Driven stub of a toy's right drawing arm; the rest of the arm plugs on by hand, one way round only, with under 0.1 mm of sideways play. Origin: shoulder axis, arm's mid-plane; x outward, front +y, mm.

- Motor shaft from below, 5 across, end z 3, flats 3 apart from z −3; either may stand 0.7 high. 34 N mm.
- Bearings: 9.2 bore, from the motor's spigot at z −5.5 up to z −2.6; 8.1 to 8.3 bore, z 4.1 to 13.5.
- Spring eye, pulled toward −x with 1.3 N, needed 15 from the axis, 80° to the front, at z 4.8; ceiling z 7.5.
- Home post, 6 across, at (6.7, −18.0), must meet the bar 43.3° back.
- Arm's socket: 16.6 bore, mouth at x 46.3, web 6 inside and 1.4 thick, with a slot 9.2 high x 2.2 and an opening 3.8 high x 7.66. Lugs in it fit a 10.6 gap; a key fills its front above z 3.4.
- A child forcing the pen up or down: 416 N mm twist.

100,000 a year.

Bearings, shaft seat, spring lever and plug all sit on one link, so I mould them as one ABS piece, parted in the bar's middle plane.

The bar is 11 x 5 mm, which puts its edge on the home post at 43.3°. It is 1.2 mm thicker near the 13 mm hub. Journals of 9 and 8 mm below and above the bar carry the bending, so the shaft only turns the arm. The bore grips the flats with crush ribs and leaves 0.8 mm over the shaft's shoulder and end.

A tail 15 mm long carries a post for the spring's eye.

At the outer end a disc closes the socket. Two cheeks 10.6 mm apart take the twist on the socket's lugs, and a 2 x 9 mm tongue enters the slot. The front cheek is cut down to 3.4 mm for the key, so a wrong arm won't go on. Two prongs, 1 mm thick and 7.6 mm across, fit their opening to 0.06 mm and snap behind the web with 0.35 mm barbs. They bend 0.32 mm over 5.6 mm, about 1.5 % strain, which ABS bears repeatedly.

CAD program (FreeCAD, mm):

```python
"""Right arm root."""

import math
import FreeCAD as App
import Part
from FreeCAD import Vector

DRAFT = 0.6  # degrees, on ribs, bosses and bores
SLOPE = math.tan(math.radians(DRAFT))
LEAD_IN = 0.3
ARM_Z, ARM_W, ARM_T, ARM_EDGE = 50.5, 11, 5, 1.2
ARM_CORE_W, ARM_CORE_DEEP, ARM_RIB = 3.6, 1.6, 1.2  # grooved from below, lightly, to stay stiff in twist
SHOULDER_X = 25
COLLAR_X = 71.3
SOCKET_D = 16.6
COLLAR_KEY = 1
WEB_AT, WEB_T, HEAD_T = 6, 1.4, 1.8  # inside the collar
TONGUE_T, TONGUE_H, PRONG_OUT, PRONG_T, PRONG_H, BARB = 2, 9, 3.8, 1, 3.6, 0.35
CHEEK_GAP = 10.6  # between the root's cheeks, which the collar's lugs keep from turning
SIDE_KEY_Z = 3.4  # the front cheek is cut down to this height for a key in the collar, so that the arm fits one way only
PLUG_LEAD = 0.7  # chamfers on cheeks, lugs, tongue, prongs and keyhole
STEP_L, STEP_H = 15.3, 1.2  # the root is thicker toward its hub
HUB_D, LOW_JOURNAL, TOP_JOURNAL, JOURNAL_TOP = 13, 9, 8, 63.5
ROOF_Z = 58
MOTOR_FACE_Z = 43.5
TAIL_R, TAIL_ANGLE, TAIL_D, TAIL_T, HOOK_POST_D, BIAS_Z = 15, 80, 4.4, 2.4, 2.6, 55.3  # each root's lever for the bias spring
TAIL = (TAIL_R * math.cos(math.radians(TAIL_ANGLE)), -TAIL_R * math.sin(math.radians(TAIL_ANGLE)))
PILOT_H = 1.5
SHAFT_D = 5
SHAFT_L = 10
FLATS = 3
FLATS_L = 6
SHAFT_GRIP, SHAFT_TIGHT, FLATS_TIGHT = 3, 0.04, 0.02  # the shaft's seat
CRUSH_D, CRUSH_TIGHT, CRUSH_X = 0.8, 0.2, 1.2  # four crush ribs still grip flats that are 0.1 under size
SHAFT_FREE = 0.8  # in a root, over the shaft's shoulder and its end, which may stand 0.7 high


def closed(points):
    """A closed wire through these corners."""
    return Part.makePolygon(points + points[:1])


def pillar(places, root, tip, d):
    """Round bosses or cored holes from height root to height tip, d across at the tip, with draft."""
    way = 1 if tip > root else -1
    high = abs(tip - root)
    return [Part.makeCone(d / 2 + SLOPE * high, d / 2, high, Vector(x, y, root), Vector(0, 0, way)) for x, y in places]


def lead_in(places, mouth, way, d):
    """Chamfers the mouths of holes that run from that height upward (1) or downward (-1)."""
    return [Part.makeCone(d / 2 + LEAD_IN, d / 2 - LEAD_IN, 2 * LEAD_IN, Vector(x, y, mouth), Vector(0, 0, way)) for x, y in places]


def rib(places, root, tip, size, draft=DRAFT):
    """Ribs or pockets from height root to height tip, of that size at the tip, with draft."""
    grow = 2 * abs(tip - root) * math.tan(math.radians(draft))
    solids = []
    for x, y in places:
        ends = []
        for z, more in ((root, grow), (tip, 0)):
            dx, dy = (size[0] + more) / 2, (size[1] + more) / 2
            ends.append(closed([Vector(x - dx, y - dy, z), Vector(x + dx, y - dy, z), Vector(x + dx, y + dy, z), Vector(x - dx, y + dy, z)]))
        solids.append(Part.makeLoft(ends, True, True))
    return solids


def drafted(corners, high, draft=DRAFT):
    """A plate from its counterclockwise outline (x, y) at the parting, that high upward and downward, with draft."""
    lean = high * math.tan(math.radians(draft))
    points = [Vector(x, y, 0) for x, y in corners]
    inset = []
    for before, point, after in zip(points[-1:] + points[:-1], points, points[1:] + points[:1]):
        a, b = (point - before).normalize(), (after - point).normalize()
        inset.append(point + Vector(-a.y - b.y, a.x + b.x, 0) * (lean / (1 + a.dot(b))))
    low = closed([p + Vector(0, 0, -high) for p in inset])
    upper = closed([p + Vector(0, 0, high) for p in inset])
    return Part.makeLoft([low, closed(points), upper], True, True)


def both_sides(x, y):
    return [(x, y), (-x, y)]


def turned(outline, axis=Vector(0, 0, 1)):
    """A body of revolution from the corners (x, z) of its section."""
    return Part.Face(closed([Vector(x, 0, z) for x, z in outline])).revolve(Vector(0, 0, 0), axis, 360)


HUB_TOP = ARM_Z + ARM_T / 2 + STEP_H


def shaft_socket(body, mouth, end):
    """A bore for the stepper's shaft and its two flats: a drafted lead, then a straight seat with crush ribs on the flats."""
    r, wide, thick = (SHAFT_D - SHAFT_TIGHT) / 2, SHAFT_D + 1, FLATS - FLATS_TIGHT
    seat_z = end - SHAFT_GRIP
    seat = Part.makeCylinder(r, SHAFT_GRIP, Vector(0, 0, seat_z)).common(
        Part.makeBox(wide, thick, SHAFT_GRIP, Vector(-wide / 2, -thick / 2, seat_z)))
    high = seat_z - mouth
    lead = Part.makeCone(r + high * math.tan(math.radians(2 * DRAFT)), r, high, Vector(0, 0, mouth)).common(
        rib([(0, 0)], mouth, seat_z, (wide, thick), 2 * DRAFT)[0])
    body = body.cut(seat).cut(lead)
    for x, y in (place for s in (1, -1) for place in both_sides(CRUSH_X, s * (FLATS - CRUSH_TIGHT + CRUSH_D) / 2)):
        crush = turned([(0, mouth), (CRUSH_D / 4, mouth), (CRUSH_D / 2 - SLOPE * (end - mouth - 1), mouth + 1), (CRUSH_D / 2, end), (0, end)])
        crush.rotate(Vector(0, 0, 0), Vector(0, 0, 1), math.copysign(90, y))
        crush.translate(Vector(x, y, 0))
        body = body.fuse(crush)
    return body


MOUTH = COLLAR_X - SHOULDER_X  # the collar's open end, along the root from the shoulder


def lens(x0, x1, high):
    """A slice across x, from x0 to x1 at the parting, with draft upward and downward."""
    lean = SLOPE * high
    corners = [(x0, 0), (x0 + lean, -high), (x1 - lean, -high), (x1, 0), (x1 - lean, high), (x0 + lean, high)]
    return Part.Face(closed([Vector(x, -high, z) for x, z in corners])).extrude(Vector(0, 2 * high, 0))


def plug_head(d, x0, x1, disc_at, gap):
    """A round plug along x: one full disc, and two cheeks that stand gap apart."""
    barrel = Part.makeCylinder(d / 2, x1 - x0, Vector(x0, 0, 0), Vector(1, 0, 0))
    room = (disc_at + HEAD_T, x1 + 1) if disc_at == x0 else (x0 - 1, disc_at)
    plug = barrel.common(lens(x0, x1, d))
    for s in (1, -1):
        plug = plug.cut(rib([(sum(room) / 2, 0)], s * d, 0, (room[1] - room[0], gap)))
    return plug


def root_plug():
    """The front is -y here, and +y once the finished root is mirrored."""
    back, web = MOUTH + 0.3, MOUTH + WEB_AT
    catch, inner, c = web + WEB_T, PRONG_OUT - PRONG_T, PLUG_LEAD
    tip = catch + 2.2

    prong = drafted([(back + 1, inner), (tip, inner), (tip, PRONG_OUT - 0.2), (catch + 0.7, PRONG_OUT + BARB), (catch + 0.25, PRONG_OUT + BARB),
                     (catch - 0.05, PRONG_OUT), (back + 1, PRONG_OUT)], PRONG_H / 2)
    prong = prong.makeChamfer(c, [e for e in prong.Edges if e.CenterOfMass.x > tip - 0.1 and abs(e.CenterOfMass.z) > 1])
    prongs = [prong, prong.mirror(Vector(0, 0, 0), Vector(0, 1, 0))]

    y, cut = TONGUE_T / 2, c - 0.2
    tongue = drafted([(back + 1, -y), (tip - cut, -y), (tip, cut - y), (tip, y - cut), (tip - cut, y), (back + 1, y)], TONGUE_H / 2)
    x, z, cut = tip + 0.1, TONGUE_H / 2 + 0.1, c + 0.2
    flank = [(0, -z), (x - cut, -z), (x, cut - z), (x, z - cut), (x - cut, z), (0, z)]
    tongue = tongue.common(Part.Face(closed([Vector(px, -TONGUE_T, pz) for px, pz in flank])).extrude(Vector(0, 2 * TONGUE_T, 0)))

    plug = plug_head(SOCKET_D, back, web, back, CHEEK_GAP)
    # lead-in on the cheeks' inner edges
    plug = plug.cut(drafted([(web - c - 0.2, -CHEEK_GAP / 2 + 0.2), (web + 0.2, -CHEEK_GAP / 2 - c - 0.2),
                             (web + 0.2, CHEEK_GAP / 2 + c + 0.2), (web - c - 0.2, CHEEK_GAP / 2 - 0.2)], SOCKET_D / 2, -DRAFT))
    plug = plug.cut(rib([(back + HEAD_T + 3, -SOCKET_D / 2)], SOCKET_D, SIDE_KEY_Z, (5.9, SOCKET_D / 2)))
    plug = plug.fuse(turned([(back - 0.5, 0), (back - 0.4, SOCKET_D / 2 - 2.1), (back + 0.5, SOCKET_D / 2 - 1.8), (back + 0.5, 0)], Vector(1, 0, 0)))
    plug = plug.cut(rib([(back - 0.5, 0)], SOCKET_D, SOCKET_D / 2 - 3, (1.2, COLLAR_KEY + 0.1)))
    return plug.fuse([tongue] + prongs)


def slot(length, r, z):
    """The outline of a slot along x, from the origin to that length between its centres."""
    return Part.Wire([
        Part.makeLine(Vector(0, -r, z), Vector(length, -r, z)),
        Part.Arc(Vector(length, -r, z), Vector(length + r, 0, z), Vector(length, r, z)).toShape(),
        Part.makeLine(Vector(length, r, z), Vector(0, r, z)),
        Part.Arc(Vector(0, r, z), Vector(-r, 0, z), Vector(0, -r, z)).toShape(),
    ])


side = -1

face, top = MOTOR_FACE_Z - ARM_Z, HUB_TOP - ARM_Z
flats, end = face + SHAFT_L - FLATS_L + SHAFT_FREE, face + SHAFT_L + SHAFT_FREE

profile = [(0, -ARM_T / 2), (MOUTH + HEAD_T, -ARM_T / 2), (MOUTH + HEAD_T, ARM_T / 2), (STEP_L, ARM_T / 2), (STEP_L - STEP_H, top), (0, top)]
root = Part.Face(closed([Vector(x, -ARM_W / 2, z) for x, z in profile])).extrude(Vector(0, ARM_W, 0))
root = root.makeFillet(ARM_EDGE, [e for e in root.Edges if abs(abs(e.CenterOfMass.y) - ARM_W / 2) < 0.01 and e.BoundBox.XLength > 1])
for face_z in (top, -ARM_T / 2):
    root = root.fuse(pillar([(0, 0)], 0, face_z, HUB_D - 2 * SLOPE * abs(face_z)))
root = root.removeSplitter()
root = root.cut(rib([(x, 0) for x in (25, 37)], -ARM_T / 2, ARM_CORE_DEEP - ARM_T / 2, (12 - ARM_RIB, ARM_CORE_W)))
root = root.cut(rib([(10.5, 0)], -ARM_T / 2, 0.5, (7.4, ARM_CORE_W + 1.4)))
root = root.cut(rib([(17.8, 0)], ARM_T / 2, ARM_T / 2 - 1.5, (4.2, 2.2)))

# the tail with its post for the bias spring's eye
tail_r = TAIL_D / 2 + 0.2
tail_tip_r = tail_r - TAIL_T / 2 * math.tan(math.radians(2 * DRAFT))
tail = Part.makeLoft([slot(TAIL_R, tail_tip_r, -TAIL_T / 2), slot(TAIL_R, tail_r, 0), slot(TAIL_R, tail_tip_r, TAIL_T / 2)], True, True)
tail.rotate(Vector(0, 0, 0), Vector(0, 0, 1), -TAIL_ANGLE)
root = root.fuse(tail)
root = root.fuse(pillar([TAIL], TAIL_T / 2, BIAS_Z - ARM_Z - 0.3, TAIL_D))
root = root.fuse(pillar([TAIL], BIAS_Z - ARM_Z - 0.3, ROOF_Z - ARM_Z - 0.5, HOOK_POST_D))
root = root.cut(pillar([TAIL], -TAIL_T / 2, BIAS_Z - ARM_Z - 2, TAIL_D - 2.6))

# journals and the seat for the motor's shaft
root = root.fuse(pillar([(0, 0)], top, JOURNAL_TOP - ARM_Z, TOP_JOURNAL - 0.08))
root = root.fuse(pillar([(0, 0)], -ARM_T / 2, face + PILOT_H + 0.3, LOW_JOURNAL - 0.04))
root = shaft_socket(root, flats, end)
root = root.cut(pillar([(0, 0)], face, flats, SHAFT_D + 0.1))
root = root.cut(lead_in([(0, 0)], face + PILOT_H + 0.3, 1, SHAFT_D + 0.1))
root = root.cut(pillar([(0, 0)], JOURNAL_TOP - ARM_Z, end + 1.5, TOP_JOURNAL - 3.6))
root = root.fuse(root_plug()).removeSplitter()
if side < 0:
    root = root.mirror(Vector(0, 0, 0), Vector(0, 1, 0))

result = root
Part.show(result)
```
